Every vehicle needs a plate that states its data: payload, mass, voltage, year and number. It must stay readable for the vehicle's life in a workshop with grinding grit, splashes and regular wiping.

It goes on the painted front plate, which is flat steel, 4 mm thick. From the vehicle's middle (y = 0) and the floor (z = 0), the front plate has four 3.3 mm holes at y = -55 and 55, z = 318 and 406, for 3.2 mm blind rivets with heads of 6.7 mm. The front plate's upper edge is at z = 428, and a sensor window ends at z = 220. People brush past, so nothing may catch a sleeve. There is no load on it. 40 a year.

Paint and plastic would wear under grit and wiping, so the plate is stainless steel 304, left bare. It carries no load and lies flat on steel, so 1 mm is enough.

At 40 a year it is laser-cut, with no tool to pay for.

The rivet pattern of 110 x 88 sets the size. I add 6 on every side, which gives 122 x 100. The 6.7 mm rivet heads then sit fully on the plate, with more than 2 mm of metal outside them. Between the heads a clear field of about 100 x 80 is left for the data. A blank plate would state nothing, and print would wear off as paint does, so the data are laser-engraved in that field, 0.1 deep, which leaves 0.9 of steel behind them. Payload, mass, voltage, year and number take a line each, in characters 5 high and 12 from line to line: 4 x 12 + 5 = 53 of the 80. The number differs on every vehicle and the year changes with time, so each plate is engraved from its own vehicle's data, after cutting and before it is riveted on, and is then brushed so that no burr catches a sleeve. The program draws what all the plates share, without the characters.

The four holes are 3.3, the same as behind, so the rivets pass through both. The corners are rounded to 3 so that they don't catch cloth. The plate's upper edge comes to z = 412, 16 below the front plate's.

The part in CadQuery (millimetres):

```python
"""Rating plate.

x runs across the vehicle, y up and z out of the front plate. The origin is the middle of the plate's back, at the vehicle's middle and 362 above the floor.
Each vehicle's own data are laser-engraved in the front face, 0.1 deep and 5 high, before riveting; they aren't drawn here.
"""

import cadquery as cq

RATING_W = 122
RATING_H = 100
RATING_T = 1
RATING_RIVETS = (110, 88)

result = (
    cq.Workplane("XY")
    .box(RATING_W, RATING_H, RATING_T, centered=(True, True, False))
    .edges("|Z")
    .fillet(3)
    .faces(">Z")
    .workplane(origin=(0, 0, RATING_T))
    .rarray(*RATING_RIVETS, 2, 2)
    .hole(3.3)
)
```
